Inside a 25 mm air piston, two of these parts sit back to back and stiffen the elastomer moulded around each. The datum is the plane where they meet.

- Rod spigot: 6 mm diameter, through the centre, with a 0.2 mm radius where it meets the rod's shoulder.
- An O-ring 6 x 1 lies on the spigot at the datum, and must seal against the spigot and both parts.
- From outside, a rod shoulder (9.4 mm) or a washer (10 mm) clamps the centre with 4,200 N.
- A ring magnet, 24 x 19 x 2.5 mm, is centred on the datum between the two, with elastomer on either side. Its field must reach switches outside the cylinder.
- The elastomer's buffer, 16 to 20.6 mm in diameter, passes on 491 N at rest and knocks of 0.15 J.
- Elastomer must also cover the outer edge, inside the 25 mm bore.
- 20,000 a year.

The magnet needs room between the two parts, yet their centres must clamp metal to metal. A shallow hat does both: the hub lies on the datum and the flange is stepped up by 2 mm, which leaves 0.75 mm over the magnet for elastomer. At 20,000 a year it is blanked and pressed from strip. I use 304 because it hardly disturbs the magnet's field.

Thickness follows from the buffer. Taken as a simple strip from the hub at 5 mm radius to the buffer's middle at 9.15 mm, 491 N gives 65 N mm per mm, or 173 MPa in 1.5 mm of steel. The ring shape lowers that; the knock remains to be tested.

The 6.2 mm hole is countersunk to 8 mm on the meeting face, so two discs form a vee for the O-ring. The flat ring left around it, 28 mm², takes the clamp at about 150 MPa. The outside is 23 mm, leaving 1 mm to the bore for elastomer.

On the outer face the hole has a 0.2 mm chamfer. A sharp edge would lie at 3.1 mm radius, while the spigot's root radius reaches 3.2 mm, so the disc at the shoulder would ride up on it by about 0.03 mm. The chamfer opens the edge to 3.3 mm, which is just enough even when the disc sits 0.1 mm off centre, as far as its hole allows.

CAD program (build123d, mm):

```python
"""Carrier disc."""

from math import radians, tan
from build123d import *

DISC_D = 23
DISC_THICKNESS = 1.5  # for 491 N at rest on the buffer; the 0.15 J knock remains to be tested
DISC_HOLE = 6.2
DISC_HOLE_CHAMFER = 0.2  # on the outer face, clears the radius at the spigot's root
DISC_SINK_D = 8  # the two countersinks make a vee that presses the spigot's O-ring on rod and discs
DISC_HUB_R = 5
DISC_STEP = 2
DISC_SLOPE = 40
DISC_BEND_R = 3


def disc_section(inner_r, outer_r):
    """Half section of the hat between two radii: hub, slope and flange, all of one thickness."""
    middle_r = DISC_BEND_R + DISC_THICKNESS / 2
    foot = DISC_HUB_R + middle_r * tan(radians(DISC_SLOPE / 2))
    brow = foot + DISC_STEP / tan(radians(DISC_SLOPE))
    shift = DISC_THICKNESS / 2 * tan(radians(DISC_SLOPE / 2))
    lower = [(inner_r, 0), (foot + shift, 0), (brow + shift, DISC_STEP), (outer_r, DISC_STEP)]
    upper = [(outer_r, DISC_STEP + DISC_THICKNESS), (brow - shift, DISC_STEP + DISC_THICKNESS), (foot - shift, DISC_THICKNESS), (inner_r, DISC_THICKNESS)]
    with BuildSketch(Plane.XZ) as section:
        Polygon(*lower, *upper, align=None)
        fillet([section.vertices().sort_by_distance(corner)[0] for corner in (lower[2], upper[2])], DISC_BEND_R)
        fillet([section.vertices().sort_by_distance(corner)[0] for corner in (lower[1], upper[1])], DISC_BEND_R + DISC_THICKNESS)
    return section.sketch


with BuildPart() as disc:
    revolve(disc_section(0, DISC_D / 2), axis=Axis.Z)
    with Locations(Plane.YX):
        CounterSinkHole(DISC_HOLE / 2, DISC_SINK_D / 2, counter_sink_angle=90)
    hole_edge = disc.edges().filter_by(GeomType.CIRCLE).sort_by_distance((DISC_HOLE / 2, 0, DISC_THICKNESS))[0]
    chamfer(hole_edge, DISC_HOLE_CHAMFER)

result = disc.part
```
